- Carries the electronics in the rear fuselage of a drone and comes out with them for service.
- Datum: the front pair of support posts. All positions are aft of it, on the centreline.
- Posts: M3 threads at 0 and 167, each pair 70 apart.
- Autopilot on top, on soft mounts: centre at 38, M3 on 70 × 50.
- Computer below: centre at 52, M3 on 80 × 46.
- Radio below: centre at 136, M3 on 60 × 38.
- Receiver and converter on top. All units together weigh 0.37 kg.
- It must lift through an opening from −9 to 189, a little over 90 wide. Two screw bosses intrude behind 175.
- Touchdown: 9 g.
- Volume: 40 a year.

One lift should bring out all the electronics, so the opening sets the outline: 179 × 82 mm. The rear edge ends at 173 mm, just ahead of the bosses.

Load is small: 0.37 × 9 × 9.81 = 33 N. Across the 167 mm between posts, 3 mm birch plywood sees 33 × 167 / 8 / 65 mm³ = 11 MPa, where an 80 × 32 mm window and two screw holes leave only 43 mm of width.

Laser cutting gives all the hole patterns in one pass. Module holes are 3.4 mm for M3. The four post holes are 4 mm, so the deck drops onto its posts without being forced.

Using both faces keeps the deck short: the autopilot's and the computer's patterns overlap in length, yet their holes stay clear of each other. The corners are rounded to 3 mm.

The model, in build123d:

```python
"""Deck. x runs aft from the drone's nose: the front posts, from which the brief measures, are at x = 648. z = 0 is the middle of the plywood."""

from functools import cache
from build123d import *

PLY = 3
M3_CLEAR = 3.4
LONGERON_Y = 35
LONGERON_Z = 210
DECK_ENDS = (642, 821)
DECK_WIDTH = 82
POST_X = (648, 815)
DECK_HOLE = 4
AUTOPILOT_X = 686
AUTOPILOT_HOLES = (70, 50)
RADIO_X = 784
RADIO_HOLES = (60, 38)
COMPUTER_X = 700
COMPUTER_HOLES = (80, 46)
CUT = Mode.SUBTRACT


def corners(size, z=0, turn=Location()):
    return [Pos(i * size[0] / 2, j * size[1] / 2, z) * turn for i in (-1, 1) for j in (-1, 1)]


POSTS = [Pos(x, side * LONGERON_Y, LONGERON_Z) for x in POST_X for side in (1, -1)]


def windows(*spots):
    """Rounded openings (x, y, length, width) in a flat piece."""
    for x, y, length, width in spots:
        with Locations((x, y)):
            RectangleRounded(length, width, min(min(length, width) / 2 - 0.5, 8), mode=CUT)


def holes(spots, d):
    with Locations(*spots):
        Circle(d / 2, mode=CUT)


AUTOPILOT_POSTS = [Pos(AUTOPILOT_X, 0, 0) * place for place in corners(AUTOPILOT_HOLES)]
RADIO_POSTS = [Pos(RADIO_X, 0, 0) * place for place in corners(RADIO_HOLES)]
COMPUTER_POSTS = [Pos(COMPUTER_X, 0, 0) * place for place in corners(COMPUTER_HOLES)]


@cache
def make_deck():
    with BuildPart() as part:
        with BuildSketch():
            with Locations((sum(DECK_ENDS) / 2, 0)):
                RectangleRounded(DECK_ENDS[1] - DECK_ENDS[0], DECK_WIDTH, 3)
            holes(AUTOPILOT_POSTS + RADIO_POSTS + COMPUTER_POSTS, M3_CLEAR)
            holes([(post.position.X, post.position.Y) for post in POSTS], DECK_HOLE)
            windows((COMPUTER_X - 4, 0, 80, 32))
        extrude(amount=PLY / 2, both=True)
    return part.part


result = make_deck()
```
